Cut panel parts are pushed off a router table onto a conveyor belt. This piece bridges the gap.

Heights are from the table's top, distances from its front face:
- Table: 1300 mm wide. A 2.5 mm stop sheet covers its front face, 600 mm wide down to 77 mm and full width down to 28 mm.
- Behind the stop sheet, a beam has M5 threads 65 mm down, at the middle and 250 mm to each side.
- Belt: its top is 4.5 mm down. The end drum's axis is 130 mm out and 48 mm down, and the drum measures 87 mm over the belt. It moves up to 35 mm toward the table as the belt stretches.
- Parts weigh up to 40 kg in all, spread over a whole sheet, and arrive from 12 mm above the table. Some loose chips come with them.
- 120 needed a year.

The space over the belt sets the thickness. The top lies 1 mm below the table, so no part catches on it. In 2 mm sheet its underside is then 1.5 mm above the belt, even when the drum has moved right under it. A 4 mm sheet would touch.

DC01 steel is cut by laser and bent once. The top is 96 mm deep and ends 98.5 mm from the table. The flange is 76 mm deep only over the middle 600 mm, where it must reach the three screws; elsewhere 28 mm is enough to stiffen the edge.

Twenty-four slots of 56 x 6 mm let chips drop through the middle. They lie along the parts' travel, so they don't catch an edge.

The part in CadQuery (millimetres):

```python
"""Transfer plate, drawn upside down: the origin is the middle of its upper face, z points down and y toward the table.

TOP and the screws' places are the machine's: heights from the floor, with the table's top at 780 and its front face at y = 0.
"""

import cadquery as cq

CLEARANCE = {3: 3.4, 4: 4.5, 5: 5.5, 6: 6.6, 8: 9, 10: 11}
SHEET = 2
TOP = 780
TABLE_W = 1300
TRANSFER_W = 96
SIDES = (-1, 1)


def make_transfer_plate():
    back = TRANSFER_W / 2
    bend = 2 * SHEET

    # The sheet with its flange, bent with an inner radius of one thickness
    plate = (
        cq.Workplane("YZ")
        .moveTo(-back, 0)
        .lineTo(back - bend, 0)
        .tangentArcPoint((back, bend), relative=False)
        .lineTo(back, 76)
        .lineTo(back - SHEET, 76)
        .lineTo(back - SHEET, bend)
        .tangentArcPoint((back - bend, SHEET), relative=False)
        .lineTo(-back, SHEET)
        .close()
        .extrude(TABLE_W / 2, both=True)
    )

    # The flange is lower beyond x = 300 on both sides
    ends = (
        cq.Workplane("XZ")
        .pushPoints([(s * (300 + TABLE_W) / 2, (28 + 80) / 2) for s in SIDES])
        .rect(TABLE_W - 300, 80 - 28)
        .extrude(TRANSFER_W, both=True)
    )

    slots = cq.Workplane("XY").rarray(30, 1, 24, 1).slot2D(56, 6, 90).extrude(SHEET)

    # Clearance holes for the transfer screws, 715 above the floor
    screws = (
        cq.Workplane("XZ", origin=(0, back, TOP - 1 - 715))
        .rarray(250, 1, 3, 1)
        .circle(CLEARANCE[5] / 2)
        .extrude(2 * SHEET, both=True)
    )

    return plate.cut(ends).cut(slots).cut(screws)


result = make_transfer_plate()
```
